Design the spring that throws open a side hopper on a bait boat. The full box needs 0.56 N m about its hinge to start, and turns 98 degrees. Some push must remain at the end.

Datum is the hinge axis, y toward the latch wall, z up, box shut. The spring sits on a 4 mm rod at y = 30, z = -3.75, which travels with the box. Two 8 mm sleeves on the rod each reach from 13.3 to 32.3 mm either side of its middle, where blocks close them in. The box floor's underside is at z = 2.5. The spring pushes against the well's fixed floor, which lies at z = -4.4 at y = 90 and z = -9 at y = 46; the well ends at y = 93.

It lives in fresh water and wet bait. 1,200 a year.

Pushing far from the hinge takes the least force, so I use a double torsion spring: two tails under the box floor and one 60 mm loop that reaches y = 90 when shut. The loop slides over the well floor as the box rises.

Spring-hard 301 stainless stands the water, and is coiled and bent from 1.5 mm wire. Each coil has about ten turns on an 11 mm mean diameter, which clears the 8 mm sleeve even when wound tight. The turns are spread over 16 mm, leaving room for the extra part-turn on shutting.

The loop swings about 138 degrees against the tails. I wind it 10 degrees further open than its tipped position, so a little preload stays. Shut, each coil carries about 0.32 N m, or 32 x 320 / (π x 1.5³) = 970 MPa. The pair pushes with 640 / 60 = 10.7 N, which is 0.96 N m at the hinge.

The model, in CadQuery:

```python
"""Side spring, drawn as it lies with the box tipped, at 132.4 degrees from tails to loop. Wind it to 142.4 degrees free, or no push is left at the end.
The origin is the middle of the rod, not the hinge axis: x along the rod, y along the tails, z toward the box's floor."""

import math
import cadquery as cq


def sin(angle):
    return math.sin(math.radians(angle))


def cos(angle):
    return math.cos(math.radians(angle))


def tan(angle):
    return math.tan(math.radians(angle))


DECK = 155
HALF_BEAM = 190
DRAFT = 4
PAD_H = 19.5
SIDE_FLOOR_H = 18
SIDE_FLOOR_FALL = 6
STERN_FLOOR_H = 11.5
OPEN = 98  # from shut to tipped
KNUCKLE_D = 5
HINGE_Z = DECK + PAD_H + KNUCKLE_D / 2
HINGE_IN = 29  # the hinge axis, in from the edge of the boat's deck
SIDE_X = HALF_BEAM - HINGE_IN
SIDE_BOX_REACH = 84
LATCH_H = 35
LATCH_GAP = 10.5
WELL_X = SIDE_X - SIDE_BOX_REACH - LATCH_GAP
BOX_FLOOR = KNUCKLE_D / 2
SIDE_ROD = 30
STERN_ROD = 49
WIRE_D, COIL_D, COIL_TURNS, TAIL_L, TAIL_X, LOOP_X, LOOP_R = 1.5, 11, 10, 32, 30.5, 14.5, 3  # the wire bears 980 MPa with the box shut
SIDE_LOOP = 60
STERN_LOOP = 90
ROD_Z = BOX_FLOOR - (COIL_D + WIRE_D) / 2


def well_floor(side, out):
    """Height of a well's floor over the hinge axis, out mm from the hinge."""
    h = SIDE_FLOOR_H - (SIDE_X - out - WELL_X - (LATCH_H - SIDE_FLOOR_H) * tan(DRAFT)) * tan(SIDE_FLOOR_FALL) if side else STERN_FLOOR_H
    return DECK + h - HINGE_Z


def loop_spread(side, tipped=OPEN):
    """Angle from a spring's tails to its loop, when the loop rests on the floor of the well."""
    rod, length = (SIDE_ROD, SIDE_LOOP) if side else (STERN_ROD, STERN_LOOP)
    low, high = -20, tipped + 80
    for _ in range(30):
        spread = (low + high) / 2
        box = cq.Location((0, 0, 0), (0, 0, 1), tipped)
        loop = cq.Location((rod, ROD_Z, 0), (0, 0, 1), -spread)
        x, y, _z = (box * loop * cq.Location((length, -COIL_D / 2, 0))).toTuple()[0]
        low, high = (spread, high) if y - WIRE_D / 2 > well_floor(side, x) else (low, spread)
    return round(spread, 1)


length = SIDE_LOOP
spread = loop_spread(True)

r, wound = COIL_D / 2, 360 * COIL_TURNS + 180 - spread
steps = round(wound / 30)
coil = [cq.Vector(TAIL_X - (TAIL_X - LOOP_X) * k / steps, -r * sin(wound * k / steps), r * cos(wound * k / steps)) for k in range(steps + 1)]
way, inward = cq.Vector(0, cos(spread), -sin(spread)), cq.Vector(-1, 0, 0)
tail = coil[0] + cq.Vector(0, TAIL_L, 0)
knee = coil[-1] + way * (length - LOOP_R)
bend = knee + (way + inward) * LOOP_R
wire = cq.Wire.assembleEdges([
    cq.Edge.makeLine(tail, coil[0]),
    cq.Edge.makeSpline(coil, tangents=[cq.Vector(0, -1, 0), way], scale=False),
    cq.Edge.makeLine(coil[-1], knee),
    cq.Edge.makeTangentArc(knee, way, bend),
    cq.Edge.makeLine(bend, bend + inward * (LOOP_X - LOOP_R)),
])
spring = (
    cq.Workplane("XZ", origin=tail.toTuple())
    .circle(WIRE_D / 2)
    .sweep(wire, isFrenet=True, transition="transformed")
    .mirror("YZ", union=True)
)

result = spring
```
